Racks of glass slides hang in a stainer's baths by two wire ears, and this part lifts them out. The ears, 3 mm wire, run level from 60 to 81 mm either side of the rack's middle, then turn down 9 mm at the tips.

Heights are from the underside of a hanging ear. The part comes down beside the ears, steps 10 mm sideways under them and rises. The bath's end lugs, 77 mm from the middle, come up to 11.5 mm below the ear. Its wire bail slopes up past the ears, with its outer faces 74.5 mm from the middle. The rack's handle stands 13 mm above it. At the lowest position, the lift arm's steel pad, 16 x 19 mm and near the middle, is 47 mm up.

The rack mustn't slide off in travel. Full, it weighs 3 N; a jammed lift pulls with an estimated 130 N (0.28 Nm motor, screw of 8 mm lead, 60% efficiency), shared by both ears. Xylene, alcohol, dyes and water drip on it. 400 a year.

Both ears have to be caught at once, so the hook is an upturned U, 156 mm long, with a finger cut into each leg. The legs' outer faces are 78 mm from the middle, 1.5 mm inside the turned-down tips, which stop the rack lengthwise.

Each finger has a notch 4 mm deep, more than the 3 mm wire, so the ear can't roll out. The fingers must pass through the 11.5 mm under the ear. At the lowest point their tips are 2 mm below the wire and their undersides 1.5 mm above the lugs. In the side position the tips are 2.5 mm clear of the wire.

I use 3 mm stainless 304, laser cut and bent, for the solvents; it welds to the arm's pad. The 19 mm wide crossbar is the weak place. In a jam each leg takes 65 N about 75 mm out: 65 × 75 / (19 × 3² / 6) = 171 MPa. 304 yields at about 210 MPa, so the hook holds. In 2 mm sheet the same sum gives 385 MPa, and the hook would bend. The legs' inner faces are 75 mm from the middle, which leaves 0.5 mm to the bail.

CAD program (CadQuery, mm):

```python
"""Hook. Its two fingers slide under the rack's ears from the side.

Drawn in the machine's coordinates, z up, at its lowest position under a rack: the rack's middle
is at x = 414, the ears' line at y = 79 and the underside of a hanging ear at z = 221, which is
6 above the floors of the notches.
"""

import cadquery as cq

HOOK_T = 3  # 2 would bend in a jam
TOWER_X = 414
HOOK_Y, HOOK_Z, HOOK_HALF, HOOK_SEAT = 79, 268, 78, 215
HOOK_SPAN = (HOOK_Y - 8, HOOK_Y + 11)

low = HOOK_SEAT - 4
width, height = HOOK_SPAN[1] - HOOK_SPAN[0], HOOK_Z - low
throat = [(-9, -5), (-2, -5), (-6, -1), (-6, 4), (-4, 4), (-1, 0), (1, 0), (4, 4), (4, 18), (-9, 31)]

base = cq.Workplane("XY", origin=(TOWER_X, HOOK_SPAN[0], low))
inside = (
    base.box(2 * (HOOK_HALF - HOOK_T), width, height - HOOK_T, centered=(True, False, False))
    .edges("|Y and >Z")
    .fillet(HOOK_T)
)
piece = (
    base.box(2 * HOOK_HALF, width, height, centered=(True, False, False))
    .edges("|Y and >Z")
    .fillet(2 * HOOK_T)
    .cut(inside)
)
piece = piece.cut(
    cq.Workplane("YZ", origin=(TOWER_X, HOOK_Y, HOOK_SEAT))
    .polyline(throat)
    .close()
    .extrude(HOOK_HALF, both=True)
)

result = piece
```
